Background: this piece carries one motor of a small racing quadcopter. 1,200 a year; one pattern must serve left and right corners.

Datum: motor axis, x outward.
- Motor: 28 mm across, four M3 holes on a 16 mm circle at 45° to x, shaft clip under 7 mm.
- Root: clamped between two flat plates by M3 screws at (−73.0, −0.6) and (−85.8, −7.4). Screws may enter from either face.
- The second screw is shared with a mirror-image neighbour. The mirror line runs through it at −46° to x. Both lie between the same two plates.
- Keep clear: a 3.8 mm screw head at (−85.9, 7.1), and a strap from 10.5 mm behind the shared screw along the mirror line.
- Load: 15 N upward. Blades 25 mm above the piece's mid-height, 4.3 mm from the neighbour's, mustn't touch.
- Mass under 10 g. The shop can't cut carbon- or glass-fibre sheet.

Blade clearance sets the thickness. In 5 mm phenolic laminate, 15 N at 73 mm bends the arm 3.3 mm and two neighbouring blades close in by 2.5 of their 4.3 mm. At 4 mm thick they would touch. Aluminium 2.5 mm thick would be at least as stiff and weigh about 7 g, so mass doesn't rule it out. But 15 N would stress it to about 156 MPa, and 6061-T6 stays bent from about 240 MPa, or 23 N at the motor, which a crash soon exceeds. The laminate, good for some 100 MPa, stands about 38 N. To stand as much, aluminium must be 3.2 mm thick and weigh about 9 g, which is still within the limit. So it would serve too; the laminate is chosen because it weighs only about 7 g.

The arm is routed from sheet. Its root is cut to half thickness for 4 mm either side of the mirror line, so the turned-over neighbour's tongue completes the 5 mm and one shape serves both sides. Tongue and shoulder have 0.05 mm of play. Both root holes are 3.05 mm, to pin the arm, with lead-ins on both faces because either may be the lower one.

The root is about 9.8 mm wide at the first screw, where stress is 39 MPa. The shank narrows to 7.5 mm under the propeller. Three of the motor's four screws are used, which lets the pad taper early on one side. A 7.5 mm hole clears the shaft clip, and a teardrop window lightens the point.

CAD program (OpenSCAD, mm):

```openscad
// Arm.

$fn = 96;
eps = 0.01;
ARC_STEPS = 24;  // segments in each rounded corner of the outline

MOTOR_X = 74.8;  // stretched X, 200 across the diagonal
MOTOR_Y = 66.9;
ARM_ANGLE = 46;
STANDOFF_X = 24.5;
STANDOFF_Y = 14;
ROOT_SCREW_X = 20.5;  // on the centre line
M3_HOLE = 3.2;
FITTED_HOLE = 3.05;
LEAD_IN = 0.3;  // at the mouths of the two root holes
ARM_T = 5;
MOTOR_CIRCLE = 16;  // 16 x 16 M3 motor face, three screws
MOTOR_HOLE_ANGLES = [-45, 45, 135];
SHAFT_CLEARANCE_D = 7.5;
SHANK_HALF = 3.75;
SHANK_START = -49;
SHANK_R = 400;
LOBE_R = 3.7;
// Corners are [x, y, radius]
SPEARHEAD = [
    [-18, -SHANK_HALF, 100],
    [6.4, -9.6, LOBE_R],
    [13, -5.1, 40],
    [22.8, 0, 1],
    [13, 5.1, 40],
    [6.2, 9.8, LOBE_R],
    [0, 7.3, 6],
    [-6, 9.8, LOBE_R],
    [-16, SHANK_HALF, 24],
];
TEARDROP = [[8.3, -2.5], [19.2, 0], [8.3, 2.5]];
TEARDROP_R = 1.1;
LAP_HALF = 4;  // an arm and its turned-over neighbour are half-lapped across the centre line
LAP_T = ARM_T / 2;
LAP_PLAY = 0.05;  // between a tongue's end and the other arm's shoulder
ROOT_HEEL = 12;  // the heels leave a tunnel for the battery strap
ROOT_TOE = 25.5;
// In the frame's x, y
ROOT = [
    [ROOT_HEEL, 8.5, 2],
    [ROOT_HEEL, LAP_PLAY - LAP_HALF, 1],
    [ROOT_TOE, LAP_PLAY - LAP_HALF, 1],
    [ROOT_TOE, 7.6, 4],
];
MOTOR_HOLES = [for (a = MOTOR_HOLE_ANGLES) MOTOR_CIRCLE / 2 * [cos(a), sin(a)]];

// A point of the frame, in the coordinates of the front left arm.
function on_arm(x, y) =
    let (dx = x - MOTOR_X, dy = y - MOTOR_Y)
    [dx * cos(ARM_ANGLE) + dy * sin(ARM_ANGLE), dy * cos(ARM_ANGLE) - dx * sin(ARM_ANGLE)];

// Place, and the arm's thickness there
ARM_HOLES = [
    [on_arm(STANDOFF_X, STANDOFF_Y), ARM_T],
    [on_arm(ROOT_SCREW_X, 0), LAP_T],
];

corners = [
    [SHANK_START, SHANK_HALF, SHANK_R],
    for (c = ROOT) concat(on_arm(c[0], c[1]), [c[2]]),
    [SHANK_START, -SHANK_HALF, SHANK_R],
    each SPEARHEAD,
];

// The arc of radius r that rounds corner p between its neighbours a and b.
function corner_arc(a, p, b, r) =
    let (
        u = (a - p) / norm(a - p),
        v = (b - p) / norm(b - p),
        half = acos(u * v) / 2,
        centre = p + (u + v) / norm(u + v) * r / sin(half),
        from = p + u * r / tan(half) - centre,
        start = atan2(from[1], from[0]),
        sweep = sign(cross(v, u)) * (180 - 2 * half)
    )
    [for (i = [0 : ARC_STEPS])
        let (t = start + sweep * i / ARC_STEPS)
        centre + r * [cos(t), sin(t)]];

module rounded_polygon(corners) {
    n = len(corners);
    points = [for (c = corners) [c[0], c[1]]];
    polygon([
        for (i = [0 : n - 1])
            each corner_arc(points[(i + n - 1) % n], points[i], points[(i + 1) % n], corners[i][2])
    ]);
}

module through_hole(d) {
    translate([0, 0, -eps])
        cylinder(h = ARM_T + 2 * eps, d = d);
}

// A fitted hole with a lead-in at both mouths.
module fitted_hole(thickness) {
    r = FITTED_HOLE / 2;
    mouth = r + LEAD_IN + eps;
    rotate_extrude()
        polygon([
            [0, -eps],
            [mouth, -eps],
            [r, LEAD_IN],
            [r, thickness - LEAD_IN],
            [mouth, thickness + eps],
            [0, thickness + eps],
        ]);
}

module arm() {
    difference() {
        linear_extrude(ARM_T)
            rounded_polygon(corners);

        // Teardrop window
        translate([0, 0, -eps])
            linear_extrude(ARM_T + 2 * eps)
                offset(r = TEARDROP_R) offset(delta = -TEARDROP_R)
                    polygon(TEARDROP);

        through_hole(SHAFT_CLEARANCE_D);
        for (p = MOTOR_HOLES)
            translate(p)
                through_hole(M3_HOLE);

        // Half lap
        translate(on_arm(ROOT_SCREW_X, 0))
            rotate(-ARM_ANGLE)
                translate([-ROOT_TOE, -LAP_HALF, LAP_T])
                    cube([2 * ROOT_TOE, 2 * LAP_HALF, ARM_T - LAP_T + eps]);

        // The arm's own screw, and the one through the lap that it shares with its neighbour; either face may be the lower one
        for (hole = ARM_HOLES)
            translate(hole[0])
                fitted_hole(hole[1]);
    }
}

arm();
```
